A worn frame hangs on a waist belt whose rear is a curved ABS shell, 5 mm thick and hollow toward the wearer at 165 mm radius. Four M4 button-head screws pass from the hollow side through the shell into a metal mount behind it. This part lies under their heads and keeps them from pulling through when the belt straps pull with 300 N. Measured from the point midway between the screws, they sit 8° to each side round the curve and 17 mm up and down. The shell offers 30 mm of height above that point and 55 mm below. A soft pad covers everything, so nothing may be sharp or stand high. Two a year.

Four screw heads alone would press on about 118 mm² of ABS. A plate under them spreads the clamp over roughly 69 × 50 mm.

It is 2 mm 5052-H32 sheet, laser-cut with its holes and then rolled to 165 mm outside radius, so that it lies flat against the shell's hollow side. 5052 takes the roll without cracking, and 2 mm adds little height under the pad.

The plate spans 12° to each side and 25 mm up and down from the middle of the screws. That leaves 5.7 mm of metal between each 4.5 mm hole and the upper or lower edge, and more at the sides. The corners are rounded to about 6 mm and the edges tumbled, because foam and a wearer's back press on them. Anodising finishes it.

CAD program (build123d, mm):

```python
"""Backing plate. The origin lies on the shell's outer face, 11 mm below the middle of the screws; x points away from the wearer and z up."""

import math
from functools import cache
from build123d import *

CLEAR = {3: 3.4, 4: 4.5, 5: 5.5, 6: 6.6}  # ISO 273 medium
SHELL_T = 5
WAIST_FORM = (170, 0)
WAIST_Z = 1077
MOUNT_Z = 1088
MOUNT_H = 50
MOUNT_SHELL_SCREWS = [(turn, MOUNT_Z - WAIST_Z + z) for turn in (-8, 8) for z in (-17, 17)]
BACKING, BACKING_T, BACKING_CORNER = [(turn, MOUNT_Z - WAIST_Z - MOUNT_H / 2, MOUNT_Z - WAIST_Z + MOUNT_H / 2) for turn in (-12, 12)], 2, 6  # spreads the clamp on the shell
X, Y, Z = Vector(1, 0, 0), Vector(0, 1, 0), Vector(0, 0, 1)


def between(x0, x1, y0, y1, radius=0, mode=Mode.ADD):
    """A rectangle by its edges."""
    with Locations(((x0 + x1) / 2, (y0 + y1) / 2)):
        if radius:
            RectangleRounded(x1 - x0, y1 - y0, radius, mode=mode)
        else:
            Rectangle(x1 - x0, y1 - y0, mode=mode)


def form_axis(form):
    radius, taper, *_ = form
    return Axis((-radius, 0, 0), Z.rotate(Axis.Y, -taper))


def about(axis, degrees):
    return Pos(axis.position) * Location((0, 0, 0), axis.direction, degrees) * Pos(-axis.position)


@cache
def oval_arcs(form):
    """The four tangent cones of an oval form, which share their apex: first and last turn, radius, axis, and degrees about that axis.
    The three inner ones share the rest of the 360 degrees by their lengths."""
    radius, taper, wrap, tight, tight_turn = form
    apex, move = -Z * radius / math.tan(math.radians(taper)), about(form_axis(form), wrap)
    centre = (move * Pos(-tight, 0, 0)).position
    edge = Plane(about(Axis(centre, centre - apex), tight_turn) * move)
    flat = edge.origin.Y / edge.x_dir.Y
    flat_turn = 2 * math.degrees(math.asin(edge.origin.Y * math.hypot(flat, apex.Z) / flat / -apex.Z))
    corner = wrap + (360 - 2 * wrap) * tight * tight_turn / (2 * tight * tight_turn + flat * flat_turn)
    arcs = [(wrap, corner, tight, centre, tight_turn), (corner, 360 - corner, flat, edge.origin - edge.x_dir * flat, flat_turn), (360 - corner, 360 - wrap, tight, Vector(centre.X, -centre.Y, centre.Z), tight_turn)]
    return [(-wrap, wrap, radius, form_axis(form), 2 * wrap)] + [(first, last, r, Axis(middle, middle - apex), degrees) for first, last, r, middle, degrees in arcs]


def stretches(form, start, end):
    """The way round a form from start to end, cone by cone."""
    if len(form) == 2:
        return [(start, end, form[0], form_axis(form), end - start)]
    spans = [(max(first + lap, start), min(last + lap, end), radius, axis, degrees / (last - first)) for lap in (-360, 0, 360) for first, last, radius, axis, degrees in oval_arcs(form)]
    return [(first, last, radius, axis, rate * (last - first)) for first, last, radius, axis, rate in spans if last > first]


def round_form(form, turn):
    """The move that carries the form's middle line round by turn."""
    move = Location()
    for *_, axis, degrees in stretches(form, 0, turn % 360):
        move = about(axis, degrees) * move
    return move


def on_form(form, turn, z, out=0):
    """A plane that touches the form: its normal points out and its x runs forward round the form."""
    return Plane(round_form(form, turn) * Plane((out, 0, z), Y, X).location)


def edges_at(form, rows, corner, turn):
    (a, low0, high0), (b, low1, high1) = next((pair for pair in zip(rows, rows[1:]) if turn <= pair[1][0]), rows[-2:])
    blend = (1 - math.cos(math.pi * (turn - a) / (b - a))) / 2
    from_end = math.radians(min(turn - rows[0][0], rows[-1][0] - turn)) * form[0]
    rounding = corner - math.sqrt(corner**2 - max(0.85 * corner - from_end, 0) ** 2)
    return low0 + (low1 - low0) * blend + rounding, high0 + (high1 - high0) * blend - rounding


def wrapped(form, rows, outer, thickness, corner, holes=()):
    """A sheet that lies round a form, with its outer face at outer. holes: (diameter, places)."""
    first, last, axis = rows[0][0], rows[-1][0], form_axis(form)
    near = [math.degrees(corner * share / form[0]) for share in (-0.05, 0, 0.1, 0.25, 0.45, 0.7, 1)]
    count = math.ceil(math.radians(last - first - 2 * near[-1]) * form[0] / 11)
    turns = [first + a for a in near] + [first + near[-1] + (last - first - 2 * near[-1]) * k / count for k in range(1, count)] + [last - a for a in near[::-1]]
    with BuildPart() as sheet:
        for start, _, _, cone_axis, degrees in stretches(form, first, last):
            with BuildSketch(Plane(round_form(form, start) * Plane.XZ.location)):
                between(outer - thickness, outer, min(row[1] for row in rows) - 5, max(row[2] for row in rows) + 5)
            revolve(axis=cone_axis, revolution_arc=degrees)
        for edge, way in ((0, -1), (1, 1)):
            rails = [Edge.make_spline([(round_form(form, turn) * Pos(out, 0, edges_at(form, rows, corner, turn)[edge])).position for turn in turns], parameters=turns) for out in (outer - thickness - 5, outer + 5)]
            extrude(Face.make_surface_from_curves(*rails), amount=60, dir=axis.direction * way, mode=Mode.SUBTRACT)
        for d, places in holes:
            with Locations(*[on_form(form, *place, outer - thickness / 2) for place in places]):
                Cylinder(d / 2, 2 * thickness, mode=Mode.SUBTRACT)
    return sheet.part


BACKING_SHEET = (WAIST_FORM, BACKING, -SHELL_T, BACKING_T, BACKING_CORNER, [(CLEAR[4], MOUNT_SHELL_SCREWS)])

result = wrapped(*BACKING_SHEET)
```
